- Takes torque from a reducer's shaft to the wheel hub round it, and must come off by hand tools so that the wheel runs free for towing.
- Datum: floor of the hub's outer recess; z points outward.
- Hub: recess 182 mm across and 8 deep, with six M8 threads on a 166 mm circle.
- Shaft: spline DIN 5480 25 x 1.25 x 18, from z -28 to z 7.
- Fixed parts round the shaft: a 50 mm bore from z -32 to -20, wider further out.
- A bought end cover, 32 x 7 mm, shuts the grease in.
- Free travel for removal: 38 mm outward.
- Torque: 120 N m steady, 240 peak, both directions. The wheel's weight is carried elsewhere.
- Needed: 200 a year.

Removal limits the spline's length: whatever engages must be drawn off within 38 mm. I let the boss reach in to z -26, which engages 33 mm of the shaft. After 34 mm the boss is clear of the hub as well, with 4 mm to spare.

The cap also needs a start on that way. The disc lies flush in the recess with 0.1 mm round it, and only the 7 mm of boss outside can be gripped, which won't free a cap that has rusted in. So two M8 threads go through the disc, opposite each other on the 166 mm circle and midway between screw holes. Two of the cap's own screws, 20 mm long, push it 12 mm off the recess floor, which frees the 8 mm spigot. They come out again before the cap is drawn further, so that their heads take none of the free travel.

At 240 N m the spline carries 20.4 kN at its mean radius. Over 18 teeth, 32 mm long past the chamfer and 1.1 mm deep, that is about 32 MPa, or 43 if only three quarters of the teeth bear. C45 takes that without hardening.

The boss is 44 mm across, 3 mm clear of the fixed bore all round, with 9.5 mm of wall over the spline. The disc is 8 mm thick and fills the recess; torque shears it at only 10 MPa round the boss. Outside, the boss stands 7 mm proud to hold the end cover.

It is turned from a slice of bar, with spigot, boss and bore in one chucking. Then it is drilled and tapped, and the spline is broached straight through.

CAD program (CadQuery, mm):

```python
"""Drive cap. Takes the torque from the reducer's spline to the hub; an end cover keeps the grease in. With this cap drawn off, the wheel runs free for towing."""

import math
import cadquery as cq

END_COVER = (32, 7)
CAP_D, CAP_PLAY, CAP_T, CAP_PCD, CAP_BOSS_D, CAP_BOSS_L = 182, 0.2, 8, 166, 44, 26
SPLINE_TEETH = 18
SPLINE_BORE = 22.5
SPLINE_MID = 23.5
WHEEL_MOTOR_SHAFT = 25
CLEAR = {3: 3.4, 4: 4.5, 5: 5.5, 6: 6.6, 8: 9, 10: 11, 12: 13.5}


def polar(r, angle):
    return r * math.cos(math.radians(angle)), r * math.sin(math.radians(angle))


def circle_of(pcd, count, start=0):
    return [polar(pcd / 2, start + 360 * k / count) for k in range(count)]


CAP_HOLES = circle_of(CAP_PCD, 6, 30)
JACKING_HOLES = circle_of(CAP_PCD, 2)  # midway between screw holes, over the solid floor of the recess


def spline(root_d, tip_d, thinner=0):
    """The corners of the wheel reducer's spline, with a tooth on +x."""
    half = lambda r: math.degrees((math.pi * SPLINE_MID / (4 * SPLINE_TEETH) - thinner / 2 - (r - SPLINE_MID / 2) * math.tan(math.radians(30))) / r)
    flanks = ((root_d / 2, -1), (tip_d / 2, -1), (tip_d / 2, 1), (root_d / 2, 1))
    return [polar(r, 360 * k / SPLINE_TEETH + side * half(r)) for k in range(SPLINE_TEETH) for r, side in flanks]


CAP_TOP = CAP_T + END_COVER[1]
CAP_SPLINE = spline(SPLINE_BORE - 0.2, WHEEL_MOTOR_SHAFT)

boss_end = cq.Workplane("XY", origin=(0, 0, -CAP_BOSS_L))
boss = boss_end.circle(CAP_BOSS_D / 2).extrude(CAP_BOSS_L + CAP_TOP)
teeth = boss_end.polyline(CAP_SPLINE).close().extrude(CAP_BOSS_L + CAP_T)

cap = (
    cq.Workplane("XY")
    .circle((CAP_D - CAP_PLAY) / 2)
    .extrude(CAP_T)
    .faces("<Z or >Z")
    .edges()
    .chamfer(1)
    .union(boss)
    .faces(">Z")
    .workplane()
    .cboreHole(SPLINE_BORE, END_COVER[0], END_COVER[1])
    .faces("<Z or >Z")
    .edges()
    .chamfer(1)
    .cut(teeth)
)
cap = (
    cap.copyWorkplane(cq.Workplane("XY", origin=(0, 0, CAP_T)))
    .pushPoints(CAP_HOLES)
    .hole(CLEAR[8])
    .pushPoints(JACKING_HOLES)
    .hole(8)  # M8 threads: two of the cap's screws push it off the hub
)

result = cap
```
